Three times a year we need the cross member that joins a 190 mm scooter hull to the rear of a camera rig's frame, in sea water. Taking the frame's rail axis as height zero and the hull's centre line as the middle, the hull's axis is at +10 mm; two frame plates have their top faces at +28 mm with M6 threads 119 mm out, and 13 mm posts under them end at −20 mm, 166 mm out, each held by an M6 screw from below and pushing down with up to 900 N. The 35 mm rails run at height zero, 140 mm out, and a keel plate is screwed up against a face at −107 mm by two M6 screws 28 mm apart, which carries the rig's 600 N when it is set down.

All these interfaces lie in one plane across the hull, so one profile of 20 mm 6061-T6 can hold them. It is laser-cut as a closed ring, with 1 mm left on the bore and on the faces for the plates, posts and keel. These are then milled in one setting, because a laser's edge on 20 mm plate can be half a millimetre out, and plate and post fill the 48 mm between wing and arm with no play. The bore is milled to 190.06 mm before the slit is opened, so the ring doesn't spring while it is bored.

The ring is 13 mm thick. One M6 screw closes a 4 mm slit, placed at the lower side between the keel's seat and an arm. It grips the hull without piercing it.

Wings 16 mm deep lie on the frame plates. Lower arms pass 2.5 mm under the rails to the posts. They are 12 mm deep at the tip and deepen toward the ring, as the bending does: 900 N acting 62 mm out from the ring gives 56 N m on a depth of 26 mm, about 25 MPa, and no section further out sees more than 27 MPa.

A 50 mm wide leg carries the keel, with M6 threads 15 mm deep.

Once slit and tapped, the part is anodised against the sea water. Its stainless screws go in with a medium thread locker, which also keeps the water out of the threads.

CAD program (build123d, mm):

```python
"""Rear bridge."""

from functools import cache
from math import radians, tan
from build123d import *

RAIL_Z = 119  # the rails' axis above the floor
PLATE_T, SEAT_H = 8, 20
PLATE_TOP = SEAT_H + PLATE_T
KEEL_T, KEEL_SEAT_W, KEEL_BOLT_Y, KEEL_THREAD = 12, 50, 14, 15
FOOT_Y = 99
CHEEK_BOLTS_Z = (74, 122)
CHEEK_THREAD = 16
EAR_W = 24
EAR_TOP = 132
SCOOTER_AT = (-20, 10)
HULL_D = 190
BRIDGE_T = 20
BRIDGE_WALL = 13
WING_T = 16
REAR_BOLT_Y = 119
PINCH_GAP, PINCH_LUG, PINCH_ANGLE, PINCH_R, PINCH_BOLT_R = 4, 14, -50, 129, 120
LOW_ARM_TOP = -20
LOW_ARM_T = 12
LOW_ARM_ROOT = -52
ROOT_POST_Y = 166
PITCH = {3: 0.5, 4: 0.7, 5: 0.8, 6: 1, 8: 1.25, 10: 1.5}
CLEAR = {3: 3.4, 4: 4.5, 5: 5.5, 6: 6.6, 8: 8.4}
UP, DOWN = (Align.CENTER, Align.CENTER, Align.MIN), (Align.CENTER, Align.CENTER, Align.MAX)


def rod(d, z0, z1, mode=Mode.ADD):
    with Locations((0, 0, min(z0, z1))):
        Cylinder(d / 2, abs(z1 - z0), align=UP, mode=mode)


def bore(d, z0, z1):
    rod(d, z0, z1, Mode.SUBTRACT)


def drill_depth(m, depth):
    return depth + 2 * PITCH[m]


def drilled(d, depth):
    """A blind hole under each location, with the drill's point."""
    bore(d, 1, -depth)
    with Locations((0, 0, -depth)):
        Cone(0, d / 2, d / 2 / tan(radians(59)), align=DOWN, mode=Mode.SUBTRACT)


def tapped(m, depth):
    bore(m, 1, -depth)
    drilled(m - PITCH[m], drill_depth(m, depth))


PINCH = Pos(0, SCOOTER_AT[1]) * Rot(0, 0, PINCH_ANGLE)  # x runs out along the slit
PINCH_HEAD = PINCH * Pos(PINCH_BOLT_R, -PINCH_GAP / 2 - PINCH_LUG) * Rot(90, 0, 0)
KEEL_THREADS = [Pos(s * KEEL_BOLT_Y, KEEL_T - RAIL_Z) * Rot(90, 0, 0) for s in (-1, 1)]
CHEEK_THREADS = [Pos(s * FOOT_Y, z) * Rot(0, s * 90, 0) for s in (-1, 1) for z in CHEEK_BOLTS_Z]


def bridge(wing_z, wing_end, bolts, head):
    """A slit ring round the scooter's hull (z), with a wing to each side and a seat for the keel; y = 0 is the height of the rails' axis.
    The front one has a head for the console's cheeks, the rear one an arm under each rail."""
    axis, outer = SCOOTER_AT[1], HULL_D / 2 + BRIDGE_WALL
    both_sides = lambda right: Polygon(*[(-x, y) for x, y in right], *right[::-1], align=None)
    with BuildPart() as part:
        with BuildSketch():
            with Locations((0, axis)):
                Circle(outer)
            with Locations((0, wing_z + WING_T / 2)):
                RectangleRounded(2 * wing_end, WING_T, 2)
            with Locations(PINCH * Pos(PINCH_R / 2, 0)):
                RectangleRounded(PINCH_R, PINCH_GAP + 2 * PINCH_LUG, 3)
            with Locations((0, (KEEL_T - RAIL_Z) / 2)):
                RectangleRounded(KEEL_SEAT_W, RAIL_Z - KEEL_T, 3)
            if head:
                ear = FOOT_Y - EAR_W
                both_sides([(ear - 12, 120), (ear, EAR_TOP), (FOOT_Y, EAR_TOP), (FOOT_Y, CHEEK_BOLTS_Z[0] - 12), (outer + 1, 50), (outer + 1, wing_z + 1)])
            else:
                tip, under = ROOT_POST_Y + 9, LOW_ARM_TOP - LOW_ARM_T
                both_sides([(tip, LOW_ARM_TOP), (tip, under), (ROOT_POST_Y - 9, under), (80, LOW_ARM_ROOT)])
            with Locations((0, axis)):
                Circle(HULL_D / 2 + 0.03, mode=Mode.SUBTRACT)
            with Locations(PINCH * Pos(PINCH_R, 0)):
                Rectangle(PINCH_R, PINCH_GAP, mode=Mode.SUBTRACT)
        extrude(amount=BRIDGE_T / 2, both=True)
        with Locations(*[Pos(s * y, wing_z) * Rot(-90, 0, 0) for s in (-1, 1) for y in bolts]):
            bore(CLEAR[6], 0, WING_T)
        with Locations(PINCH_HEAD):
            bore(CLEAR[6], 0, -PINCH_LUG - 1)
            bore(6, 0, -2 * PINCH_LUG - PINCH_GAP)
        with Locations(*KEEL_THREADS):
            tapped(6, KEEL_THREAD)
        if head:
            with Locations(*CHEEK_THREADS):
                tapped(8, CHEEK_THREAD)
        else:
            with Locations(*[Pos(s * ROOT_POST_Y, LOW_ARM_TOP) * Rot(-90, 0, 0) for s in (-1, 1)]):
                bore(CLEAR[6], 0, -LOW_ARM_T)
    return part.part


@cache
def make_rear_bridge():
    return bridge(PLATE_TOP, REAR_BOLT_Y + 11, [REAR_BOLT_Y], False)


result = make_rear_bridge()
```
